Patients of up to 150 kg sit on this part while the seat tilts under them, and staff wipe it with disinfectant after each one. It encloses the seat's foam, which is made to its inner shape, and a board 350 × 380 mm, its corners rounded to 65 mm radius, that lies on the seat pan. From the middle of the pan's upper face, a backrest bar stands 266 mm behind, and hip rests leave 448 mm between them at their closest. The sitting surface should be no more than 85 mm above the pan, and its front edge mustn't press into the thighs. Sixty are wanted a year.

Disinfectant and seams don't go together, so the cover is one skin without a seam: artificial leather, 1.2 mm thick, stretched warm over a form. At sixty a year one simple form is enough.

The shape must let the skin stretch without folds. The outline is a smooth curve, about 404 mm long and 439 mm wide, which leaves 4.5 mm to each hip rest. It is widest 14 mm above the pan and tucks in by 6 mm below that, so the skin grips the foam and its lower edge stays out of sight.

From the waist the side rolls over by 42 mm into the top. That spares the thighs a hard edge. The top is crowned by 7 mm to 78 mm, so the leather stays tight and liquid runs off toward the edge. The middle, about 180 × 213 mm, is flat: on a level seat liquid stands there until it is wiped up. The underside is open for foam and board.

CAD program (build123d, mm):

```python
"""Cushion cover."""

import functools
import math
from build123d import *

CUT = Mode.SUBTRACT
CUSHION_HALF = ((206, 0), (202, 34), (188, 66), (183, 110), (173, 166), (130, 208), (30, 218), (-50, 217), (-142, 210), (-186, 168), (-196, 80), (-198, 0))
CUSHION_H, CUSHION_EDGE, SEAT_BOARD = 78, 42, (350, 380, 65)
ARM_PAD_HALF = ((66, 0), (65, 83), (58, 136), (31, 171), (-2, 181), (-34, 171), (-55, 135), (-64, 72), (-68, 0))
ARM_PAD_H = 46
ARM_PAD_EDGE = 30
ARM_BOARD = (100, 290, 40)
HIP_PAD_HALF = ((55, 0), (53, 40), (38, 76), (0, 89), (-38, 76), (-53, 40), (-55, 0))
HIP_PAD_H = 35
HIP_PAD_EDGE = 22
HIP_BOARD = (76, 130, 30)
BACK_PAD_HALF = ((98, 0), (97, 82), (92, 149), (70, 189), (0, 201), (-70, 189), (-92, 149), (-97, 82), (-98, 0))
BACK_PAD_H = 50
BACK_PAD_EDGE = 26


def piece(make):
    """A piece is built once, however many copies it has."""
    return functools.cache(make)


def pad_outline(half, inset):
    """A smooth outline through the points of one half and their mirror images, drawn in by inset."""
    a, b = (half[0][0] - half[-1][0]) / 2, max(y for _, y in half)
    points = [*half, *((x, -y) for x, y in half[-2:0:-1])]
    steps = [0]
    for p, q in zip(points, points[1:] + points[:1]):
        steps.append(steps[-1] + math.dist(p, q))
    drawn_in = [Vector(x * (1 - inset / a), y * (1 - inset / b)) for x, y in points + points[:1]]
    return Wire([Edge.make_spline(drawn_in, tangents=[(0, 1 - inset / b, 0)] * 2, parameters=steps, scale=False)])


PAD_WAIST, PAD_TUCK, PAD_SKIN = 14, 6, 1.2  # the widest line's height, how far the underside tucks in, and the cover's thickness
PADS = {  # outline, height, roll of the edge, and the board that is let in
    "seat": (CUSHION_HALF, CUSHION_H, CUSHION_EDGE, SEAT_BOARD), "arm": (ARM_PAD_HALF, ARM_PAD_H, ARM_PAD_EDGE, ARM_BOARD),
    "hip": (HIP_PAD_HALF, HIP_PAD_H, HIP_PAD_EDGE, HIP_BOARD), "back": (BACK_PAD_HALF, BACK_PAD_H, BACK_PAD_EDGE, None)}


def pad_body(which, inset=0):
    """Upholstery: tucked under, full at the waist, rolled over the edge and crowned."""
    half, height, edge, _ = PADS[which]
    crown = min(0.12 * height, 7)
    reach = min((half[0][0] - half[-1][0]) / 2, max(y for _, y in half))
    top = min(edge + 70, 0.8 * reach)
    with BuildLine() as profile:  # inset and height
        Spline((PAD_TUCK + inset, 0), (inset, PAD_WAIST), (edge + inset / 4, height - crown - inset), (top, height - inset),
               tangents=((-1, 1), (0, 1), (1, 2 * crown / (top - edge)), (1, 0.01)))
    rows = [profile.edge() @ (k / 17) for k in range(18)]
    return Solid.make_loft([Pos(0, 0, row.Y) * pad_outline(half, row.X) for row in rows])


@piece
def make_pad_cover(which):
    """Artificial leather, stretched over the foam and bonded to it."""
    with BuildPart() as cover:
        add(pad_body(which))
        add(pad_body(which, PAD_SKIN), mode=CUT)
    return cover.part


result = make_pad_cover('seat')
```
